- Moves air for a palm-sized hovercraft: one copy lifts, one drives. 6,000 a year.
- Datum: the motor's front face; z along the shaft, away from the motor.
- Shaft: plain, 0.8 mm in diameter, standing out 4.5 mm. It must hold by itself, yet come off for a motor change.
- Rotation: anticlockwise seen from the shaft's end, blowing toward the motor, at up to 50,000 rpm.
- Motor torque: 0.7 mN m with the propeller at full throttle.
- The lifting copy runs over a round air well 35 mm across, in a deck level with the datum. The tips must stay inside the well's circle.
- Nothing that turns may rub on the motor's face, or on the bearing tube, 2 mm across, that stands 0.3 mm out of it round the shaft.
- It will hit fingers and furniture now and then.

Twisted blades in this number call for injection moulding, and PA6 is tough enough for knocks. Seen along the axis the four blades do not overlap, so the mould opens straight. Under the blades its lower half shapes the hub's barrel, whose 0.5° draft runs backward there: an undercut of up to 0.04 mm, about 1% of the radius, which warm nylon springs over.

The diameter is 31 mm, 2 mm inside the well all round. Blade pitch falls from about 34° at 5.5 mm radius to 18° near the tip, because the tip moves faster. At 50,000 rpm the tips reach 81 m/s; the pull at the root is about 1,130 x 81² / 2 = 3.7 MPa, low for nylon.

The hub is cored to a 0.7 mm wall, about as thick as the blades, so that wall and blades cool evenly. A central boss has a blind bore with three flats, each 0.36 mm from the axis. They crush by 0.04 mm on the shaft and grip without glue. The bore is 4 mm deep, so the shaft's end stops the hub 0.5 mm from the motor's front face, and the boss 0.2 mm from the bearing tube. A small cone leads the shaft in. Above the bore the boss is solid, up to 2.3 mm thick and 4.8 mm tall to the spinner's tip, and cools last: gate the mould at the tip, to feed it. A small void left there lies on the axis and harms neither balance nor grip.

CAD program (CadQuery, mm):

```python
"""Propeller CCW. The hub's underside is on z = 0, 0.5 mm above the motor's front face."""

import math
import cadquery as cq

SHAFT_OUT = 4.5
PROP_D, BLADES = 31, 4
HUB_D, HUB_SHOULDER, HUB_H, HUB_WALL, HUB_TIP_D = 6.5, 5, 8.8, 0.7, 1
HUB_DRAFT = 0.5
BOSS_D, BORE_D, BORE_LEAD = 2.3, 0.9, 0.15
CRUSH_D, CRUSH_RIBS = 0.72, 3  # flats in the bore that crush on the 0.8 mm motor shaft
PROP_GAP = 0.5  # from the can to the hub
BLADE_BACK = -2  # the trailing edge is straight
BLADE_EDGE_T = 0.45
BLADE = [(1.8, 2.1, 4.6, 0.4, 0.4, 1.0), (3.5, 3.1, 4.6, 0.45, 0.45, 0.95), (5.5, 3.8, 4.5, 0.55, 0.5, 0.9),
         (8, 4.1, 4.1, 0.65, 0.5, 0.85), (11.5, 3.3, 3.3, 0.9, 0.35, 0.75), (15.8, 1.9, 2.55, 1.3, 0.15, 0.7)]


def hub_body(inset=0.0):
    """The spinner: a drafted barrel under a pointed dome."""
    foot, top = HUB_D / 2 - inset, HUB_H - inset
    shoulder = foot - HUB_SHOULDER * math.tan(math.radians(HUB_DRAFT))
    return (
        cq.Workplane("XZ")
        .moveTo(HUB_TIP_D / 2, top)
        .lineTo(0, top)
        .lineTo(0, 0)
        .lineTo(foot, 0)
        .lineTo(shoulder, HUB_SHOULDER)
        .tangentArcPoint((HUB_TIP_D / 2, top), relative=False)
        .close()
        .revolve(360, (0, 0, 0), (0, 1, 0))
    )


def make_propeller_ccw():
    """Turns anticlockwise, seen from the spinner, and blows toward -z."""
    sections = []
    for radius, lead_y, lead_z, trail_z, camber, thick in BLADE:
        middle_y, middle_z, edge = (lead_y + BLADE_BACK) / 2, (lead_z + trail_z) / 2 + camber, BLADE_EDGE_T / 2
        sections.append(
            cq.Workplane("YZ", origin=(radius, 0, 0))
            .moveTo(BLADE_BACK, trail_z + edge)
            .threePointArc((middle_y, middle_z + thick / 2), (lead_y, lead_z + edge))
            .lineTo(lead_y, lead_z - edge)
            .threePointArc((middle_y, middle_z - thick / 2), (BLADE_BACK, trail_z - edge))
            .close()
            .val()
        )
    disc = cq.Workplane("XY").circle(PROP_D / 2).extrude(HUB_H).rotate((0, 0, 0), (0, 0, 1), 180)
    blade = cq.Workplane(obj=cq.Solid.makeLoft(sections)).intersect(disc)

    propeller = hub_body()
    for i in range(BLADES):
        propeller = propeller.union(blade.rotate((0, 0, 0), (0, 0, 1), i * 360 / BLADES))
    propeller = propeller.cut(hub_body(HUB_WALL))  # cored from below
    boss = cq.Solid.makeCone(BOSS_D / 2 - 0.1, BOSS_D / 2, HUB_H - HUB_WALL)
    propeller = propeller.union(cq.Workplane(obj=boss))

    depth = SHAFT_OUT - PROP_GAP
    bore = (
        cq.Workplane("XY")
        .polygon(CRUSH_RIBS, CRUSH_D / math.cos(math.pi / CRUSH_RIBS))
        .extrude(depth)
        .intersect(cq.Workplane("XY").circle(BORE_D / 2).extrude(depth))
    )
    lead = cq.Solid.makeCone(BORE_D / 2 + BORE_LEAD, CRUSH_D / 2 - 0.05, 3 * BORE_LEAD)
    return (
        propeller
        .cut(bore)  # the shaft's end stops on its floor
        .cut(cq.Workplane(obj=lead))
    )


result = make_propeller_ccw()
```
